The last reducer of a robot is a bare strain-wave set, and its toothed outer ring needs something to hold it in the wrist. Heights count from the wrist barrel's front face towards the tool.

The barrel is 72 mm outside with a 60 mm bore. The toothed ring is 60 mm outside and 6.5 thick, with its front face at 2 and the rest down in the bore; it has twelve 3.5 mm holes on a 54 mm circle. A thin flexing cup, 43 mm across, passes forward through the middle. In front, at 10, sits a 72 mm housing with a 48 mm pilot, 2 mm long, pointing back. It is held by eight long M3 screws on a 66 mm circle, which run through into the barrel.

The tool turns with up to 34 N m, and its weight tilts the joint with 22 N m, double that in motion. Grease inside, splashes outside.

The part has to line up three round things, so it is turned from C45 and blackened, as its rim stays bare.

At the back a 60 mm recess, 2 mm deep, takes the front of the toothed ring. The other 4.5 mm of that ring sits in the barrel, so the toothed ring itself centres this part and needs no extra spigot. At the front a 48 mm recess, 2.5 mm deep, takes the housing's pilot with 0.5 mm left at its end, so that the flanges meet first. Between them a 45 mm bore leaves 1 mm round the cup.

Twelve M3 threads, 8 mm deep, hold the toothed ring from behind. At 34 N m each of them passes 34 / (12 × 0.027) = 105 N.

Only 6 mm is left between the recess and the rim. Eight 3.4 mm holes on a 66 mm circle stand in the middle of it for the long screws.

Liquid gasket on both flange faces keeps the grease in and the splashes out. The front one needs it all the more, as the twelve threads run right through to it.

The model, in CadQuery:

```python
"""Spline ring. The black ring behind the housing of the last reducer; it carries the circular spline, which centres it in the barrel.

z runs from the wrist centre to the tool, so the barrel's front face lies on z = 46.
"""

import cadquery as cq

LEAD_IN = 0.5
BARREL_R, BARREL_END = 36, 46
SPLINE_RING_END = 56
HEAD_CIRCLE = 66
HEAD_SCREW, HEAD_CLEARANCE = 3, 3.4
HEAD_SPLINE_D, HEAD_SPLINE_CIRCLE = 60, 54  # size 17
HEAD_SPLINE_Z = 48
HEAD_PILOT = (48, 2)
HEAD_BORE = 45

spline, pilot, floor = HEAD_SPLINE_D / 2, HEAD_PILOT[0] / 2, SPLINE_RING_END - HEAD_PILOT[1] - 0.5
profile = [
    (spline + LEAD_IN, BARREL_END),
    (BARREL_R, BARREL_END),
    (BARREL_R, SPLINE_RING_END),
    (pilot + LEAD_IN, SPLINE_RING_END),
    (pilot, SPLINE_RING_END - LEAD_IN),
    (pilot, floor),
    (HEAD_BORE / 2, floor),
    (HEAD_BORE / 2, HEAD_SPLINE_Z),
    (spline, HEAD_SPLINE_Z),
    (spline, BARREL_END + LEAD_IN),
]

piece = cq.Workplane("XZ").polyline(profile).close().revolve(360, (0, 0), (0, 1))

# reducer screws
piece = (
    piece.faces(">Z").workplane(origin=(0, 0, SPLINE_RING_END))
    .polarArray(HEAD_CIRCLE / 2, 22.5, 360, 8)
    .hole(HEAD_CLEARANCE)
)

# screws of the circular spline
piece = (
    piece.faces(">Z").workplane(origin=(0, 0, SPLINE_RING_END))
    .polarArray(HEAD_SPLINE_CIRCLE / 2, 15, 360, 12)
    .hole(HEAD_SCREW)
)

result = piece
```
